Under the floor of a tracked vehicle, each pair of suspension arms turns on two fixed steel pins, one through each side plate, and this part ties the plates together and backs up the pins. The plates are 6 mm aluminium 5052 with inner faces 288 mm apart; taking the pins' common axis as datum, the floor's underside is 10 mm above it and the space down to 15 mm below it is free. Each pin has a 14.97 mm journal that passes through its plate and ends in a shoulder 20 mm inside the plate's inner face, followed by an M10 stud 18 mm long, and at worst a wheel puts 600 N on it 70 mm outside the plate; 1,000 parts are needed a year, exposed to mud and water.

The pin is a cantilever, so what matters is a long, close seat. Plate and bar together hold it over 26 mm, and about the middle of that seat the worst moment is 600 N × 83 mm = 50 N m. With the load itself, the 15 mm bore sees about 6 × 49,800 / (15 × 26²) + 600 / (15 × 26) = 31 MPa, which aluminium bears even beside a weld.

I use 20 mm square 6061-T6 bar, sawn and faced to 288 mm. That length sets the distance between the plates when they are welded on. The 20 mm section just meets the floor above and leaves 2.5 mm round the bore.

Each end has a 15 mm seat 20 mm deep, then an M10 thread 22 mm deep. The thread only draws the pin's shoulder home; the seat takes the bending. Welding would pull finished bores out of line, so they start as 14.5 mm pilots and are reamed through plate and bar afterwards.

The model, in build123d:

```python
"""Pivot bar."""

import math
from build123d import *

HULL_Y = 150
SIDE_T = 6
INSIDE_Y = HULL_Y - SIDE_T
PIVOT_SEAT, PIVOT_SEAT_L = 15, 20  # the journal runs on through the side plate and so far into the bar, where its shoulder is drawn home
PIVOT_BAR = 20


def tan(degrees):
    return math.tan(math.radians(degrees))


def turned(*points):
    """Revolves a half section of (radius, z) about Z."""
    with BuildSketch(Plane.XZ, mode=Mode.PRIVATE) as section:
        Polygon(*points, align=None)
    return Solid.revolve(section.sketch.face(), 360, Axis.Z)


def rod(d, start, way, length):
    return Solid.make_cylinder(d / 2, length, Plane(start, z_dir=way))


def drilled(d, start, way, depth, thread=0, thread_depth=0):
    """A blind hole with the drill's point, and the thread in its mouth."""
    mouth = [(thread / 2, 0), (thread / 2, thread_depth), (d / 2, thread_depth)] if thread else [(d / 2, 0)]
    return Plane(start, z_dir=way) * turned((0, 0), *mouth, (d / 2, depth), (0, depth + d / 2 / tan(59)))


COARSE = {3: 0.5, 4: 0.7, 5: 0.8, 6: 1, 8: 1.25, 10: 1.5}


def tap_drill(m):
    return round(m - COARSE[m] + 0.01, 1)


def tapped(m, start, way, depth):
    return drilled(tap_drill(m), start, way, depth + 3 * COARSE[m], m, depth)


BAR_TAP = 22
width = PIVOT_BAR
height = PIVOT_BAR
half = INSIDE_Y
m = 10
seat = PIVOT_SEAT_L

with BuildPart() as bar:
    Box(width, 2 * half, height)
    for s in (-1, 1):
        add(tapped(m, (0, s * (half - seat), 0), (0, -s, 0), BAR_TAP), mode=Mode.SUBTRACT)
        if seat:
            add(rod(PIVOT_SEAT, (0, s * half, 0), (0, -s, 0), seat), mode=Mode.SUBTRACT)

result = bar.part
```
